Bulkhead between the gear case and the motor room of a dry underwater pod, 90 mm across. Datum: pod axis and the gear case's rear face; x to port, y up, angles from x.
- Gear case: bore 60, four M3 threads on radius 35 at 45°, 3 mm dowel at 65°. The joint is sealed.
- Motor tube: mouth 11 mm behind the datum; bore 82, first 10.5 mm widened to 83.6; three M3 screws 7 mm behind its mouth at 90, 210, 330°. Sealed too.
- Two worms at (15, -15.05) and (-15.05, 15): rear bearings 13 x 5, front faces 2 mm behind the datum, 190 N thrust, 290 N when the drive slips.
- The second worm turns the rudder's wheel: 23 across, y from 12 to 18, axle 10 mm ahead of the datum, so its rim reaches 1.5 mm behind it. A plate on its hub ends the rudder's swing against the ring, 2 mm behind the datum at (8, 23) and (-8, 23), with up to 375 N from the gearmotor. The plate is fast on the fin's axle, so a hand's 100 N on the fin's trailing edge, 84 mm from the axle, makes it 675 N: 8.4 N m, less the 3 N m at which the drive slips, on a lever of 8 mm.
- Two gearmotors, in line with the worms: 19 across, faces 12.5 mm behind the datum, pilot 10 x 2, flange 31 long at 45°, M2 screws 26 apart.
- Three leads of up to 2 mm pass through.
- 3.0 MPa seawater outside.
- O-rings in stock: 78 x 2.
- 20 a year.

Worm, bearing and motor must share one line, so I bore each rear bearing seat and the motor's 10 mm pilot hole together, in one solid piece. Two M2 screws then only hold the motor. 6061-T6 bar is turned, milled from both sides and hard anodised, with the bearing and pilot seats plugged so that they keep their size.

A pilot 3 mm long centres the ring in the gear case. Inside it the face lies 2 mm back, which clears the rudder's wheel by 0.5 mm and stops its plate. The face groove, 1.55 deep, squeezes the 2 mm cord by 22%. Behind the 11 mm band a spigot of 18.5 mm carries the second O-ring with the same squeeze. The tube's three threads lie ahead of that ring and are blind.

Motor flanges need slots of 33 x 19.6, cut from behind at 45°. The four M3 screws sit inside the face seal, in 6 mm spot-faced holes that leave 1.45 mm under the spigot's groove. The thinnest wall, 0.95 mm, is between two of them and the motor slots, with dry air on both sides. Leads pass a 16 mm hole at 225°.

CAD program (build123d, mm):

```python
"""Pod ring. The black bulkhead that carries both gearmotors, with z = 0 at its front face."""

from math import cos, radians, sin, tan
from build123d import *

PITCH = {2: 0.4, 3: 0.5, 4: 0.7, 5: 0.8, 6: 1, 8: 1.25, 10: 1.5}
CLEAR = {2: 2.4, 3: 3.4, 4: 4.5, 5: 5.5, 6: 6.6, 8: 9}
COAT_PLAY = 0.06  # off the radius of a spigot in the pressure housing, whose hard anodising grows 0.02 on each face
POD_R = 45
POD_BAND = 11
GEAR_ROOM_R = 30
POD_BORE_R, POD_SPIGOT, POD_PILOT, RING_RECESS = 41, 18.5, 3, 2
POD_MOUTH_R = 41.8
POD_MOUTH = 10.5
POD_GROOVE_IN, POD_GROOVE, POD_ROOT_R = 13.5, 2.7, 39.45  # for 2 cord
FACE_GROOVE = (39, 41.7, 1.55)  # radii and depth, for 2 cord
POD_SCREW_IN = 7
POD_THREAD = 5.6
POD_SCREW_ANGLES = (90, 210, 330)
RING_SCREW_R = 35
RING_SCREW_ANGLES = (45, 135, 225, 315)
RING_SCREW_SEAT = 10
RING_DOWEL_ANGLE, RING_DOWEL_HOLE = 65, 4.5
HARNESS_HOLE, HARNESS_R, HARNESS_ANGLE = 16, 18, 225
MESH = 15.05
WHEEL_AT = 15
BEARING = 5
BEARING_SEAT = 13.01
MOTOR_SEAT = 12.5
MOTOR_SCREWS = 26
MOTOR_THREAD = 4.6
MOTOR_POCKET = (33, 19.6)
MOTOR_PILOT_D = 10
LEAD_IN = (0.4, 45)
DOWN, UP = (Align.CENTER, Align.CENTER, Align.MAX), (Align.CENTER, Align.CENTER, Align.MIN)


def polar(r, angle):
    return r * cos(radians(angle)), r * sin(radians(angle))


def around(r, angles, z=0):
    return [Pos(*polar(r, a), z) for a in angles]


def radial(r, angles, z=0):
    """Places on a cylinder, with Z pointing outward."""
    return [Rot(0, 0, a) * Pos(r, 0, z) * Rot(0, 90, 0) for a in angles]


def half_section(*points):
    """A sketch of (radius, z) points to revolve; a third figure is the radius of the arc that leads to that point."""
    with BuildSketch(Plane.XZ) as sketch:
        with BuildLine():
            for a, b in zip(points, points[1:] + points[:1]):
                RadiusArc(a[:2], b[:2], b[2]) if len(b) > 2 else Line(a[:2], b[:2])
        make_face()
    return sketch.sketch


def groove(r, root, start, end):
    return (r, start), (root, start), (root, end), (r, end)


def drilled(d, depth):
    with Locations((0, 0, -depth)):
        Cylinder(d / 2, depth + 0.3, align=UP, mode=Mode.SUBTRACT)


def lead_in(d, wider, angle):
    Cone(d / 2, d / 2 + wider, wider / tan(radians(angle)), align=DOWN, mode=Mode.SUBTRACT)


def spot_faced(d, reach):
    """A seat that is cut from below."""
    Cylinder(d / 2, reach, align=DOWN, mode=Mode.SUBTRACT)


def core_depth(size, thread):
    return thread + 2.5 * PITCH[size]


def tapped(size, thread):
    drilled(size, thread)
    drilled(size - PITCH[size], core_depth(size, thread))


WORMS = ((WHEEL_AT, -MESH), (-MESH, WHEEL_AT))  # elevator, rudder
MOTOR_SCREW_PLACES = [(x + s * polar(MOTOR_SCREWS / 2, 45)[0], y + s * polar(MOTOR_SCREWS / 2, 45)[1]) for x, y in WORMS for s in (-1, 1)]
POD_LAND_R = POD_MOUTH_R - COAT_PLAY - 0.02


def pod_spigot(shoulder):
    """Points of a spigot that points aft, from its shoulder to its end."""
    r, seal = POD_BORE_R - COAT_PLAY, shoulder - POD_GROOVE_IN
    return ((POD_LAND_R, shoulder), (POD_LAND_R, shoulder - POD_MOUTH + 0.8), (r, shoulder - POD_MOUTH), *groove(r, POD_ROOT_R, seal, seal - POD_GROOVE),
            (r, shoulder - POD_SPIGOT + 1.2), (r - 0.6, shoulder - POD_SPIGOT))


inner, outer, deep = FACE_GROOVE
aft, pilot, flip = -POD_BAND - POD_SPIGOT, GEAR_ROOM_R - COAT_PLAY, Rot(180, 0, 0)
with BuildPart() as part:
    revolve(half_section((0, -RING_RECESS), (pilot - 1.5, -RING_RECESS), (pilot - 1.5, POD_PILOT), (pilot - 0.5, POD_PILOT), (pilot, POD_PILOT - 0.5), (pilot, 0), (inner, 0), (inner, -deep),
                         (outer, -deep), (outer, 0), (POD_R, 0), (POD_R, -POD_BAND), *pod_spigot(-POD_BAND), (0, aft)), Axis.Z)
    with Locations([Pos(*at, -RING_RECESS) for at in WORMS]):
        Cylinder(BEARING_SEAT / 2, BEARING, align=DOWN, mode=Mode.SUBTRACT)
        drilled(MOTOR_PILOT_D, MOTOR_SEAT - RING_RECESS)
        lead_in(BEARING_SEAT, *LEAD_IN)
    with BuildSketch(Plane.XY.offset(aft)):
        with Locations(WORMS):
            SlotOverall(*MOTOR_POCKET, rotation=45)
    extrude(amount=-aft - MOTOR_SEAT, mode=Mode.SUBTRACT)
    with Locations([Pos(*at, -MOTOR_SEAT) * flip for at in WORMS]):
        lead_in(MOTOR_PILOT_D, *LEAD_IN)
    with Locations([Pos(*at, -MOTOR_SEAT) * flip for at in MOTOR_SCREW_PLACES]):
        tapped(2, MOTOR_THREAD)
    with Locations(around(RING_SCREW_R, RING_SCREW_ANGLES)):
        drilled(CLEAR[3], -aft)
    with Locations(around(RING_SCREW_R, RING_SCREW_ANGLES, -RING_SCREW_SEAT)):
        spot_faced(6, -aft)
    with Locations(around(RING_SCREW_R, [RING_DOWEL_ANGLE])):
        drilled(3.1, RING_DOWEL_HOLE)
    with Locations(around(HARNESS_R, [HARNESS_ANGLE], -RING_RECESS)):
        drilled(HARNESS_HOLE, -aft)
    with Locations(radial(POD_LAND_R, POD_SCREW_ANGLES, -POD_BAND - POD_SCREW_IN)):
        tapped(3, POD_THREAD)

result = part.part
```
